The touchscreen on our cart's control panel must sit back from the surface, so that passing loads and elbows don't hit it. Design the recess that holds it.

The panel is 2 mm steel with a window 140 wide and 108 high. Measure from the window's centre and the panel's back. The screen has a bezel 128 × 102 × 5, whose back must be 24 behind the panel's back. Behind the bezel is a body of 118 × 92; the maker's cut-out is 119 × 93. Two clips grip the sheet from behind, at top and bottom. Push buttons have their nuts behind the panel, from 94 out on each side.

Touching the screen is the only load. One per cart, 40 a year.

The recess is a shallow tray: a floor for the screen and four sides up to the panel. One laser-cut blank of 2 mm DC01 with four flanges bent up makes it. At 40 a year a pressed tray wouldn't repay its tool.

Inside it measures 140 × 108, flush with the window, and 24 deep, which puts the bezel where it is wanted. Outside it is 144 × 112, well inside the buttons' nuts.

The floor has the 119 × 93 cut-out. It leaves a rim of 10.5 at the sides and 7.5 at top and bottom. The bezel laps the cut-out by 4.5 all round, and the clips pull against the rim.

Each flange stops 3 mm short of the inside corners, so the four bends don't run into each other. The flanges' edges meet the panel's back and are welded there, which leaves no screw heads on the front.

CAD program (build123d, mm):

```python
"""Screen box. A tray with four flanges, welded behind the control panel's window.
The back of its floor is z = 0, and z points to the front; the panel's back is z = 26."""

from build123d import *

COVER_T = 2
RECESS_W, RECESS_H, RECESS_DEPTH = 140, 108, 24
SCREEN_CUT = (119, 93)
ON = (Align.CENTER, Align.CENTER, Align.MIN)


def strip(points, thickness, radius):
    """The end view of a bent strip, from the corners of its middle line."""
    with BuildSketch() as section:
        with BuildLine():
            FilletPolyline(*points, radius=radius + thickness / 2)
        trace(line_width=thickness)
    return section.sketch


BOX_RELIEF = 3

with BuildPart() as box:
    for across, along, plane in ((RECESS_W, RECESS_H, Plane.XZ), (RECESS_H, RECESS_W, Plane.YZ)):
        half, top = (across + COVER_T) / 2, RECESS_DEPTH + COVER_T
        section = strip([(-half, top), (-half, COVER_T / 2), (half, COVER_T / 2), (half, top)], COVER_T, COVER_T)
        extrude(plane * section, along / 2 - BOX_RELIEF, dir=plane.z_dir, both=True)
    Box(*SCREEN_CUT, COVER_T, align=ON, mode=Mode.SUBTRACT)

result = box.part
```
